Design the metering drum of a small seeder. It takes a few seeds from a hopper above, turns half round and lets them fall into a tube below. A micro servo turns it and carries one end. Distances run along the axis from the top of the servo's gear tower.

- Servo output: 20-tooth spline, 4.9 mm over its tips, 3.2 mm long, with an M2.5 thread; its screw is 12 mm long with a 5 mm head.
- Housing: 12.8 mm bore up to 13.8 mm, then an 8.3 mm bearing hole to its outer face at 16.4 mm.
- Hopper throat: centred at 7.4 mm, 8 mm long along the axis and 6.6 mm across.
- Dose: two or three seeds of 2 mm; seed down to 1 mm must not slip past the drum.
- A rubber lip wipes the drum's top.
- Dry and dusty; one a year.

Two or three 2 mm seeds have up to 12.6 mm³ of solid volume, and loose seed fills about 60% of its space. A single pocket sized by that would have about 21 mm³: 4 mm wide at the mouth, 2.8 mm at the floor and 2.4 mm deep.

But seeds don't pack like that in a pocket only two seeds wide. One 2 mm seed lies below the drum's surface, a second stands about 0.9 mm out, where the lip can sweep it back, and a third has no room, so the drum would miss its dose. Merely widening it won't do: at this depth, a pocket that takes three side by side lets a fourth wedge in only about 0.5 mm out, where the lip may ride over it.

So the drum has three pockets in a row along the axis, 2.7 mm apart with the middle one at 7.4 mm. Each is 2.4 mm wide at the mouth, 2.2 mm at the floor and 2.1 mm deep, so one 2 mm seed lies loose in it, 0.1 mm below the surface, and a second stands almost wholly out, where the lip sweeps it back. That gives three seeds, or two if a pocket stays empty. The row is 2 × 2.7 + 2.4 = 7.8 mm long, within the throat's 8 mm. The pockets' sloping walls let the seeds drop out when they face down.

The drum is 12 mm in diameter, which leaves 0.4 mm all round in the housing, less than the finest seed. It is 12 mm long, so it closes the throat on both sides of the row.

One end sits on the servo's spline. The other is an 8 mm journal in the bearing hole, flush with the outer face, so the servo's output isn't left to carry the drum alone. The screw goes in from that end through a 5.6 mm counterbore.

I print it in resin, because the spline's 0.25 mm teeth need that detail.

The part in CadQuery (millimetres):

```python
"""Seed drum. About the servo's origin; the pockets look along -x."""

import math
import cadquery as cq

M25_CLEAR = 2.7
LEAD_IN = 0.3
END_PLAY = 0.2
SPLINE_D, SPLINE_ROOT, SPLINE_TEETH, SPLINE_L, SPLINE_COUNTERBORE = 4.9, 4.4, 20, 3.2, 5.6
DRUM_D = 12
DRUM_L = 12
DRUM_SERVO_Y = 7.4
DRUM_SEAT = 11
JOURNAL_D = 8
SEED_POCKET_D, SEED_POCKET_FLOOR_D, SEED_POCKET_DEPTH = 2.4, 2.2, 2.1  # each takes one seed of 2; finer seed, down to 1, goes by the pinch
SEED_POCKETS, SEED_POCKET_PITCH = 3, 2.7  # in a row along the axis, within the throat
SEEDER_Y = (-7, 9)


def polar(r, angle):
    return (r * math.cos(angle), r * math.sin(angle))


def spline_outline(z):
    """The servo's 20-tooth output spline."""
    points = [polar((SPLINE_D, SPLINE_ROOT)[k % 2] / 2, k * math.pi / SPLINE_TEETH) for k in range(2 * SPLINE_TEETH)]
    return cq.Workplane("XY", origin=(0, 0, z)).polyline(points).close()


def plain_rod(d, length, z, edge=LEAD_IN):
    return cq.Workplane("XY", origin=(0, 0, z)).circle(d / 2).extrude(length).edges("%CIRCLE").chamfer(edge)


def spline_socket(body, seat, face):
    """Cuts the spline, and the seat of its screw, in a piece that stands about the servo's origin."""
    return (
        body.cut(spline_outline(0).extrude(SPLINE_L))
        .faces(">Z")
        .workplane(origin=(0, 0, face))
        .cboreHole(M25_CLEAR, SPLINE_COUNTERBORE, face - seat)
    )


face = DRUM_SERVO_Y + SEEDER_Y[1]
drum = plain_rod(DRUM_D, DRUM_L, DRUM_SERVO_Y - DRUM_L / 2).union(plain_rod(JOURNAL_D, face - END_PLAY, END_PLAY))
drum = spline_socket(drum, DRUM_SEAT, face)

pocket = cq.Solid.makeCone(SEED_POCKET_D / 2, SEED_POCKET_FLOOR_D / 2, SEED_POCKET_DEPTH)
pockets = (
    cq.Workplane("YZ", origin=(-DRUM_D / 2, 0, DRUM_SERVO_Y))
    .rarray(1, SEED_POCKET_PITCH, 1, SEED_POCKETS)
    .eachpoint(lambda loc: pocket.moved(loc), True)
)

result = drum.cut(pockets)
```
